Three spacers join the two plates of a test tube rack that stands in a vacuum tank. Users take the rack apart by hand to change its upper plate. Heights are from the lower plate's top face.

- From below, an M8 stud 22 mm long comes through the 10 mm lower plate. From above, an equal stud comes through the upper plate, which is 8 or 10 mm thick. Both plates must be clamped.
- The shortest tubes are 75 mm long, and their bottoms rest 4.5 mm below the datum. The upper plate holds them above half their height, and at least 20 mm stands out for the fingers.
- The nearest tube seat is 19 mm across, and its axis is 16.9 mm from the spacer's.
- Lifting the rack hangs the lower plate and twelve full tubes on the three spacers, about 5 N.
- Methanol, acetonitrile and hexane, at room temperature.
- Quantity: 1,500 a year.

The tubes set the length. At 38 mm, with a 10 mm plate on top, a 75 mm tube stands out by 75 - 4.5 - 38 - 10 = 22.5 mm, enough to grip, and is held well above its middle.

The spacer is a length of 14 mm PP rod, faced, drilled through at 6.8 mm and tapped M8 from both ends. It has no studs of its own, because these belong to the parts above and below. Both ends are alike, so it can't be fitted upside down.

Each thread is 18 mm deep. A stud enters 12 mm through a 10 mm plate and 14 mm through the 8 mm one, so it never reaches the end of the thread before the plate is clamped. The two studs together take 26 of the 38 mm and don't meet.

A 9 mm countersink starts the studs and leaves a ring 2.5 mm wide to press on the plate. The 14 mm diameter clears the nearest tube seat by about 0.4 mm.

The part in CadQuery (millimetres):

```python
"""Rack spacer."""

import cadquery as cq

M8 = (8, 1.25)
TAP_DRILL = {M8: 6.8}
M8_MOUTH = 9  # countersunk
ROD_D = 14
SPACER_H = 38
SPACER_TAP = 18

spacer = (
    cq.Workplane("XY")
    .circle(ROD_D / 2)
    .extrude(SPACER_H)
    .faces(">Z")
    .workplane()
    .cboreHole(TAP_DRILL[M8], M8[0], SPACER_TAP)
    .faces("<Z")
    .workplane()
    .cboreHole(TAP_DRILL[M8], M8[0], SPACER_TAP)
    .faces("<Z or >Z")
    .edges(cq.selectors.RadiusNthSelector(0))
    .chamfer((M8_MOUTH - M8[0]) / 2)
)

result = spacer
```
